The clutch needs a foot pad, 400 a year. It screws to the flat front of an arm that is 30 mm wide, with a 1 mm chamfer down each side. The datum is the midpoint between two M5 threads in the arm, which stand 18 mm apart, one above the other, on the arm's centreline. The arm's flat ends 25.5 mm above the datum and runs down past anything the pad will need.

The screws are countersunk, with heads 11.2 mm across, and must not stand proud under a thin sole. The next pedal's pad begins 55 mm to the right, and a shoe needs at least 15 mm between the two. The sole should find the pad without looking, so give it about the width of a shoe's ball and some 110 mm of height. A stamp of 300 N can land on any edge. Street shoes, grit and socks.

A flat plate does this. I laser cut it from 4 mm 6061-T6, countersink it and anodise it black against grit.

It is 70 mm wide, so its right edge lies 35 mm from the centreline and leaves 20 mm to the next pad. It is 111 mm high.

The worst stamp lands on the top edge, 29.5 mm above the end of the arm's flat. That gives 300 × 29.5 = 8.9 N m. Between its chamfers the arm backs only 28 mm of the pad's width, and if that strip carries it all, it sees 119 MPa in 4 mm plate, still just under half of the alloy's yield of some 240 MPa.

The thickness also suits the screws. A 90° countersink 11.2 mm across is 2.85 mm deep over a 5.5 mm hole, so a land of 1.15 mm stays under each head and the heads lie flush.

The upper right corner is clipped by 19 × 27 mm, and the corners have radii of 3 to 5 mm.

A laser-cut edge left sharp can cut a foot in a sock, so the outline has a 0.5 mm radius all round on both faces, put on ahead of the anodising.

CAD program (CadQuery, mm):

```python
"""Clutch pad."""

import cadquery as cq

M5_CLEAR = 5.5
M5_SINK = 11.2
PAD_T, PAD_PITCH = 4, 18
PAD_EDGE = 0.5  # radius round the outline on both faces, for feet in socks
PAD = ((-35, -56, 4), (35, -56, 4), (35, 28, 5), (16, 55, 3), (-35, 55, 5))

part = cq.Workplane("XY").polyline([c[:2] for c in PAD]).close().extrude(PAD_T)
for u, v, radius in PAD:
    part = part.edges(cq.selectors.NearestToPointSelector((u, v, PAD_T / 2))).fillet(radius)
part = part.faces("|Z").edges().fillet(PAD_EDGE)

result = (
    part.faces(">Z")
    .workplane(origin=(0, 0, PAD_T))
    .pushPoints([(0, -PAD_PITCH / 2), (0, PAD_PITCH / 2)])
    .cskHole(M5_CLEAR, M5_SINK, 90)
)
```
